We need the lower housing half of a 200 A bolt-down fuse, 2,000,000 a year. It carries a copper strip, closes against a cover and holds the three together for good.

Datum: centre of the strip, x along it, z up; sizes in mm.
- Strip: 10 wide, 0.63 thick, sometimes a few hundredths less. Four oblong holes, 1.85 across by 1.15 along, at x ±6.55, y ±3.3.
- Its fusible link lies within x ±5, y ±3.5, joins the tabs at y = 0 and gets red hot. Keep plastic 0.5 away from it.
- Cover: 16 x 12 outline, shoulders at z 1.25, a 10-wide land below them reaching the strip. Holes 1.9 x 1.2 over the strip's, widening from z 1.55 to 2.6 x 2.1 at z 2.15, there centred on x ±6.7.
- Holder well: 18 x 13.5, 4.3 deep below the strip.

Pulling at the fuse puts 67 N into each end, parting cover from base. Opening must vent gas but hold molten metal. Material V-0; the rating must show underneath.

The holes in strip and cover line up, so the base gets four posts that pass through both and are staked in the cover's countersinks; no loose fasteners. It is moulded in PA6-GF30 V0 with 1° draft, 0.5° on the posts, and no slides.

Each post is 1.8 x 1.1 and about 3.5 long as moulded: enough volume to fill its holes and form a 2 mm head. In the strip it swells to 1.84 mm², so 67 N on two posts gives 18 MPa.

Side walls rise to z 1.25, where the cover's shoulders land. They stand 0.05 off the strip's edges: a vent meant to hold metal back. Four nibs, 0.08 high, crush under the strip and take up a thin one.

The chamber is 9.2 wide, which leaves 1.1 beside the link, and its floor lies 2.4 below it. Bays R2 x 0.5 free the link's roots. The hump is hollow, with 1.4 walls (1.2 behind the panel), and reaches 3.84 into the well. A sunk panel on one slope takes the rating.

The model, in build123d:

```python
"""Base."""

from math import radians, sin, tan
from build123d import *

STRIP_L, STRIP_W, STRIP_T = 41, 10, 0.63
LINK_L = 10
BODY_L, BODY_W, BODY_H = 16, 12, 8.3
HUMP_L, HUMP_H, HUMP_ANGLE, HUMP_R = 11, 2, 45, 0.3
PANEL_W, PANEL_RIM, PANEL_DEPTH = 10.9, 0.25, 0.25  # name panels
PARTING_Z = 1.25  # mould parting line of each half; the cover's is also the seam
PARTING_STEP = 0.05  # lands and side walls stand back from that line
DRAFT = 1
SIDE_PLAY = 0.05  # beside the strip and the cover's land, the chamber's only vent
WALL = 1.4
CHAMBER_R = 0.5
BAY_R, BAY_DEPTH, BAY_DRAFT = 2, 0.5, 10  # bays keep the lands off the link's hot roots
NIB_D, NIB_H, NIB_GRID = 0.6, 0.08, (14.8, 3, 2, 2)  # crushed on the base's lands as the seam shuts
MARK_D, MARK_DEPTH, MARK_Z = 0.9, 0.05, 3.2  # gate marks
POST_X, POST_Y = 6.55, 3.3  # inboard of the heads, for a full wall at the cover's ends
POST_L, POST_W, POST_LEAD, POST_DRAFT = 1.8, 1.1, 0.2, 0.5  # as moulded
STRIP_PLAY, COVER_PLAY = 0.05, 0.1  # of the post holes, until staking swells the posts into them
RECESS_L, RECESS_W = 2.6, 2.1
RECESS_DEPTH = 0.6
HEAD_X, HEAD_D, HEAD_DOME = 6.7, 2, 0.15
UNFILLED = 0.1  # depth of the recess that stays open round the head
TOP_Z = BODY_H / 2
LEDGE_Z = TOP_Z - HUMP_H
LAND_Z = STRIP_T / 2
SEAT_Z = LEDGE_Z - RECESS_DEPTH
MARK_Y = BODY_W / 2 - (MARK_Z - PARTING_Z) * tan(radians(DRAFT))
SLOPE = tan(radians(HUMP_ANGLE))
STEP_L, STEP_W = BODY_L - 2 * PARTING_STEP, BODY_W - 2 * PARTING_STEP
POST_PLACES = [Location((x, y), turn) for x, turn in ((POST_X, 0), (-POST_X, 180)) for y in (POST_Y, -POST_Y)]


def post_section(play=0):
    """The oblong of a post as moulded, or with play that of its hole."""
    with BuildSketch() as oblong:
        SlotOverall(POST_L + play, POST_W + play, rotation=90)
    return oblong.sketch


def dome(diameter, height):
    with BuildPart() as cap:
        with BuildSketch(Plane.XZ):
            with BuildLine():
                Polyline((0, height), (0, 0), (diameter / 2, 0))
                TangentArc((0, height), (diameter / 2, 0), tangent=(1, 0))
            make_face()
        revolve(axis=Axis.Z)
    return cap.part


def housing_half(land_w, chamber_w):
    """What base and cover share, hump up: ledges, hump, name panel, gate mark, land, chamber and bays."""
    with BuildPart() as chamber:
        with BuildSketch(Plane.XY.offset(LAND_Z)):
            Rectangle(LINK_L, chamber_w)
        extrude(amount=TOP_Z - WALL - LAND_Z, taper=DRAFT)
        foot = HUMP_L + 2 * LEDGE_Z / SLOPE - 2 * WALL / sin(radians(HUMP_ANGLE))
        with BuildSketch(Plane.XZ):
            Trapezoid(foot, TOP_Z, HUMP_ANGLE, align=(Align.CENTER, Align.MIN))
        extrude(amount=BODY_W, both=True, mode=Mode.INTERSECT)
        fillet(chamber.edges() - chamber.edges().group_by(Axis.Z)[0], CHAMBER_R)
        with BuildSketch(Plane.XY.offset(LAND_Z)), GridLocations(LINK_L, 0, 2, 1):
            Circle(BAY_R)
        extrude(amount=BAY_DEPTH, taper=BAY_DRAFT)

    with BuildPart() as half:
        with BuildSketch(Plane.XY.offset(PARTING_Z)):
            Rectangle(BODY_L, BODY_W)
        extrude(amount=TOP_Z - PARTING_Z, taper=DRAFT)
        with BuildSketch(Plane.XZ) as side:
            Rectangle(BODY_L, 2 * LEDGE_Z)
            with Locations((0, LEDGE_Z)):
                Trapezoid(HUMP_L, HUMP_H, HUMP_ANGLE, align=(Align.CENTER, Align.MIN))
            fillet(side.vertices().group_by(Axis.Y)[-1], HUMP_R)
        extrude(amount=BODY_W, both=True, mode=Mode.INTERSECT)

        run = HUMP_H / SLOPE - PANEL_RIM
        with BuildSketch(Plane.XZ), Locations((-HUMP_L / 2, LEDGE_Z)):
            Polygon((0, 0), (PANEL_DEPTH / SLOPE, 0), (run, run * SLOPE - PANEL_DEPTH),
                    (run, HUMP_H), (0, HUMP_H), align=None)
        extrude(amount=PANEL_W / 2, both=True, mode=Mode.SUBTRACT)
        with BuildSketch(Plane.XZ.offset(-MARK_Y)), Locations((0, MARK_Z)):
            Circle(MARK_D / 2)
        extrude(amount=MARK_DEPTH, both=True, mode=Mode.SUBTRACT)

        with BuildSketch(Plane.XY.offset(PARTING_Z)):
            Rectangle(STEP_L, land_w)
        extrude(amount=LAND_Z - PARTING_Z, taper=DRAFT)
        add(chamber.part, mode=Mode.SUBTRACT)
    return half.part


def post_seat():
    """A countersunk post hole of the cover; +x points to the nearer end."""
    with BuildPart() as seat:
        with BuildSketch(Plane.XY.offset(SEAT_Z)):
            add(post_section(COVER_PLAY))
        with BuildSketch(Plane.XY.offset(LEDGE_Z)), Locations((HEAD_X - POST_X, 0)):
            SlotOverall(RECESS_L, RECESS_W, rotation=90)
        loft(ruled=True)
        extrude(seat.faces().sort_by(Axis.Z)[0], amount=SEAT_Z - LAND_Z)
    return seat.part


def post(staked):
    """A post that fills its holes and has its domed head, or as moulded: slimmer and longer, of the same volume."""
    root, crown = Plane.XY.offset(-LAND_Z), dome(HEAD_D, HEAD_DOME)
    head = Plane((HEAD_X - POST_X, 0, LEDGE_Z))
    with BuildPart() as headed:
        with BuildSketch(root):
            add(post_section(STRIP_PLAY))
        extrude(amount=STRIP_T)
        add(post_seat())
        with BuildSketch(head):
            Circle(RECESS_L)
            Circle(HEAD_D / 2, mode=Mode.SUBTRACT)
        extrude(amount=-UNFILLED, mode=Mode.SUBTRACT)
        with Locations(head):
            add(crown)
    if staked:
        return headed.part
    length = headed.part.volume / post_section().area
    length = headed.part.volume / post_section(-length * tan(radians(POST_DRAFT))).area + POST_LEAD / 3
    with BuildPart() as straight:
        with BuildSketch(root):
            add(post_section())
        extrude(amount=length, taper=POST_DRAFT)
        chamfer(straight.edges().group_by(Axis.Z)[-1], POST_LEAD)
    return straight.part


staked = True

half, stud, nib = housing_half(STEP_W, BODY_W - 2 * WALL), post(staked), dome(NIB_D, NIB_H)
with BuildPart() as base:
    # side walls: they cover the strip's edges and the cover's land, and bear on the cover's shoulders
    with BuildSketch(Plane.XY.offset(-PARTING_Z)):
        Rectangle(STEP_L, STEP_W)
    extrude(amount=2 * PARTING_Z, taper=DRAFT)
    split(bisect_by=Plane.XY.offset(-LAND_Z))
    depth = PARTING_Z + LAND_Z
    with BuildSketch(Plane.XY.offset(PARTING_Z)):
        Rectangle(STRIP_L, STRIP_W + 2 * (SIDE_PLAY + depth * tan(radians(DRAFT))))
    extrude(amount=-depth, taper=DRAFT, mode=Mode.SUBTRACT)
    add(half, rotation=(180, 0, 0))
    with Locations(*POST_PLACES):
        add(stud)
    if not staked:
        with Locations((0, 0, -LAND_Z)), GridLocations(*NIB_GRID):
            add(nib)

result = base.part
```
